Each leg of a rolling welding table needs an end that joins its 70 mm square tube, centred above, to a swivel castor below. The castor's plate measures 114 × 102 mm, has four 13 mm holes on a 76.2 mm square about the same centre, and must hang 20 to 32 mm below this part, adjustable for levelling. A second tube, 80 mm square, slides down around the first to within 6 mm of this part's top face, which must therefore stay clear. The wheel trails 48 mm off centre in any direction under 4.6 kN, which makes 220 N m of bending; 4,000 a year, for indoor use.

The castor's holes lie 38.1 mm from centre, only 3.1 mm outside the tube's faces, and the sliding tube comes down to 6 mm. Bolt heads on top would foul both. I leave the plate without holes and weld M12 studs underneath, on the 76.2 mm square. Nuts on them set the castor's height.

A 100 mm square leaves 11.9 mm from stud centre to edge and a 15 mm ledge around the tube for its weld. The 12 mm corner radii take off sharp points at shin height.

The studs stand almost under the tube's walls, so the plate hardly bends. One side's pair carries 220 / 0.0762 = 2.9 kN plus 2.3 kN, and 5.2 kN × 3.1 mm gives about 4 MPa in 15 mm of plate. S235 is ample.

A flat outline with no holes is a single laser cut.

CAD program (FreeCAD, mm):

```python
"""Foot plate."""

import FreeCAD as App
import Part
from FreeCAD import Vector

FOOT, FOOT_T, FOOT_R = 100, 15, 12

plate = Part.makeBox(FOOT, FOOT, FOOT_T, Vector(-FOOT / 2, -FOOT / 2, 0))
corners = [e for e in plate.Edges if e.BoundBox.ZLength > FOOT_T / 2]
plate = plate.makeFillet(FOOT_R, corners)

result = plate
Part.show(result)
```
